An outdoor switch post turns by hand on a Ø35 spindle, which is lowered through two greased tapered roller bearings; we need the ring that passes the force of the nut below to the lower bearing's inner ring and gives the lower lip seal a Ø45 surface to run on. Measured down from that inner ring's face, the seal's lip runs at about 7 mm and points away from the bearing, and the fixed cap round it, bored Ø47, ends at 12 mm; the Ø52 nut must turn clear of this cap, and the ring is pushed on from below when the seal is already in place. A side load of 10 kN on the bearing's 17° taper gives roughly 10 × tan 17° = 3 kN of thrust, the post stands in rain and frost for 2,000 quarter turns, and we build 1,800 posts a year.

The spindle has to pass down through a Ø35 bearing, so it cannot carry a Ø45 seal surface below it. A separate ring does, and transmits the nut's force as well.

It is turned from stainless tube, because the lip needs a smooth surface that rain will not rust.

The ring enters against the lip and could fold it back. Its upper end therefore starts at Ø41.5 and widens to Ø45 over 4 mm; the lip then runs almost 3 mm beyond this cone. At 13 mm long, the ring holds the nut 1 mm clear of the cap.

The bore is 35.1 mm, so it slides over the spindle's thread by hand. The smallest face, between Ø35.1 and Ø41.5, has 385 mm²: 3,000/385 = 8 N/mm², which is little for steel.

CAD program (build123d, mm):

```python
"""Bearing spacer. Its upper end, on the lower bearing's inner ring, is z = 0, and z runs down to the nut; the lower seal runs on it."""

from build123d import *

SNUG = 0.1
FINE_EDGE = 0.5
BEARING_BORE = 35
SEAL_LEAD_D, SEAL_LEAD_L = 41.5, 4  # the cone by which the ring enters the seal against its lip, DIN 3760
SHOULDER_D = 45
SPACER_L = 13


def half_section(*points):
    """Half the section of a turned piece, as (radius, z)."""
    with BuildSketch(Plane.XZ) as section:
        with BuildLine():
            Polyline(*points, close=True)
        make_face()
    return section.sketch


def steps_section(z, *steps, bore=0):
    """Half the section of a stepped shaft that starts at z; each step is (diameter, z of its end), and a cone has two diameters."""
    points = [(bore / 2, z)]
    for *ds, end in steps:
        points += [(ds[0] / 2, points[-1][1]), (ds[-1] / 2, end)]
    return half_section(*dict.fromkeys(points), (bore / 2, points[-1][1]))


with BuildPart() as p:
    revolve(steps_section(0, (SEAL_LEAD_D, SHOULDER_D, SEAL_LEAD_L), (SHOULDER_D, SPACER_L), bore=BEARING_BORE + SNUG), Axis.Z)
    chamfer(p.edges().group_by(Axis.Z)[-1], FINE_EDGE)

result = p.part
```
